- Closes the expansion port on the right of a busbar base until another module is added. A fitter then pulls it out forward by hand.
- Datum: x from the base's middle, z from its underside, d forward from its back.
- Port: x 33.6 to 43.4 inside, z 73.3 to 111.5, front edge at d 30.2. Its side wall, outer face x 44.8, is open from z 75 to 109.8.
- Three live bars end in it at x 41, z 78, 91 and 104; each is 2 high and lies from d 4 to 14. They are held firmly. No copper may be within reach. Guard walls, up to d 24.9, stand between the bars and beyond x 42.3. Behind the middle bar the port is free back to d 1.8. Along its bottom it is free back to d 17.5, and along its top to d 19.7, where a stay stands.
- Room outside: to x 48 and d 34, and up to z 113, where a socket hood juts forward over the port's left edge.
- It must stay in when the cabinet travels.
- Quantity: 50,000 a year.

The bars are held firmly, so two jaws slide over the middle one, near the cover's own middle, and snap behind its back edge. Their slot is 2.3 mm for the 2 mm bar, and each barb reaches in 0.4 mm. A jaw 1.6 mm thick and 11.4 mm long then strains 1.5 x 1.6 x 0.4 / 11.4² = 0.7 %. Unfilled PA6 V0 takes that repeatedly and still insulates.

A face plate closes the front and a 1.4 mm skirt the side. Guides above and below run inside the port, so the cover slides out straight.

Fingers need something to pull, so the face has a recess 5.3 mm deep with a 2 mm grip rib across it.

The cover is injection moulded, parted behind the face plate. One side slide forms the slot with its barbs and the window that cores the jaws' stem.

The model, in CadQuery:

```python
"""End cover."""

import cadquery as cq

DRAFT = 0.5
WALL = 1.8
RIB = 1.4
SMALL_R = 0.6
PLAY = 0.2
HALF = 44.8
SPLIT_D = 17.5
ROOM_X, ROOM_Z = 32.2, (71.8, 111.5)  # bar room
PORT_X, PORT_Z, PORT_D = ROOM_X + RIB, (73.3, ROOM_Z[1]), 30.2
MOUTH_Z = (75, 109.8)
STAY_D = 19.7
LABEL_DEEP = 0.2
PHASE = 13
BAR_Z = [104 - k * PHASE for k in range(3)]
BAR_D = (4, 14)
COVER_X, COVER_Z, COVER_D, COVER_WALL = (PORT_X + PLAY, 46.3), (PORT_Z[0] + PLAY, 112.9), 31.8, 1.4
COVER_BOW, GRIP_X, GRIP_D, GRIP_H, GRIP_RIB = (3, 0.7), 36.1, 26.5, (27.2, 23.6), 2
COVER_FIELD = ((38, 44.5), (94.8, 104.4))
JAW_X, JAW_D, JAW_GAP, JAW_H = (35.2, 41), (2.2, 15), 2.3, 5.7
JAW_SLOT = [(JAW_D[1], JAW_GAP), (BAR_D[0], JAW_GAP), (3.6, 1.2), (1.2, 4)]  # depth and gap


def about(middle, width):
    return middle - width / 2, middle + width / 2


def block(xs, zs, depths, r=0):
    """A rectangle, drafted from the first depth to the second."""
    plane = cq.Plane(
        origin=(sum(xs) / 2, -depths[0], sum(zs) / 2),
        xDir=(1, 0, 0),
        normal=(0, 1 if depths[1] < depths[0] else -1, 0),
    )
    sketch = cq.Sketch().rect(xs[1] - xs[0], zs[1] - zs[0])
    if r:
        sketch = sketch.vertices().fillet(r)
    return cq.Workplane(plane).placeSketch(sketch).extrude(abs(depths[1] - depths[0]), taper=DRAFT)


def profile(points, xs):
    """A side profile of depths and heights about the middle bar, drafted from the first x to the second."""
    plane = cq.Plane(origin=(xs[0], 0, BAR_Z[1]), xDir=(0, -1, 0), normal=(1, 0, 0))
    return cq.Workplane(plane).polyline(points).close().extrude(xs[1] - xs[0], taper=DRAFT)


def finger_recess(depths, end, wall=0):
    """A trough that narrows from the first depth to the second and runs to the right as far as x = end."""
    sections = []
    for depth, height, x in zip(depths, GRIP_H, (GRIP_X, GRIP_X + PLAY)):
        start = x - wall
        section = cq.Workplane("XZ", origin=((start + end) / 2, -depth, sum(COVER_Z) / 2))
        sections.append(section.rect(end - start, height + 2 * wall).val())
    return cq.Workplane(obj=cq.Solid.makeLoft(sections, True))


middle, skirt = sum(COVER_Z) / 2, COVER_X[1] - COVER_WALL
cover = block((skirt, COVER_X[1]), COVER_Z, (PORT_D, 0))
bow = (
    cq.Workplane("YZ", origin=(COVER_X[1] - WALL, 0, 0))
    .moveTo(-COVER_BOW[0], COVER_Z[0])
    .threePointArc((-COVER_BOW[1], middle), (-COVER_BOW[0], COVER_Z[1]))
    .lineTo(0, COVER_Z[1])
    .lineTo(0, COVER_Z[0])
    .close()
    .extrude(WALL)
)
cover = cover.cut(bow).union(block(COVER_X, COVER_Z, (PORT_D, COVER_D)))
cover = cover.faces("<Y").edges().fillet(0.4)

# Finger recess with a grip rib and a sunk field
tub = GRIP_D - COVER_WALL
cover = (
    cover.union(finger_recess((PORT_D, tub), skirt + 2 * PLAY, COVER_WALL - PLAY))
    .cut(finger_recess((COVER_D, GRIP_D), COVER_X[1] + 1))
    .union(block((GRIP_X - 1, COVER_X[1] - PLAY), about(middle, GRIP_RIB), (GRIP_D, COVER_D), r=SMALL_R))
    .cut(block(*COVER_FIELD, (GRIP_D, GRIP_D - LABEL_DEEP)))
)

# Guides behind the port's lips, and two barbed jaws that snap behind the middle bar
for zs, end in (((PORT_Z[0] + PLAY, MOUTH_Z[0]), SPLIT_D), ((MOUTH_Z[1], PORT_Z[1] - PLAY), STAY_D + PLAY)):
    cover = cover.union(block((COVER_X[0] + PLAY, HALF - RIB - PLAY), zs, (PORT_D, end)))
cover = cover.union(block(JAW_X, about(BAR_Z[1], JAW_H), (tub, JAW_D[0])))

# The slot between the jaws: a seat and a lead-in, two wedges that cross at the barbs
(d0, g0), (d1, g1), (d2, g2), (d3, g3) = JAW_SLOT
seat_tip = d2 - g2 * (d1 - d2) / (g1 - g2)
lead_tip = d2 + g2 * (d2 - d3) / (g3 - g2)
seat = profile([(seat_tip, 0), (d1, -g1 / 2), (d0, -g0 / 2), (d0, g0 / 2), (d1, g1 / 2)], JAW_X)
lead = profile([(d3, -g3 / 2), (lead_tip, 0), (d3, g3 / 2)], JAW_X)

# The window that cores their stem
near, far = JAW_D[1] + WALL, GRIP_D - WALL
window = profile(
    [(near, -JAW_GAP / 2), (far, -JAW_GAP / 2), (far, JAW_GAP / 2), (near, JAW_GAP / 2)], JAW_X
)

result = cover.cut(seat).cut(lead).cut(window)
```
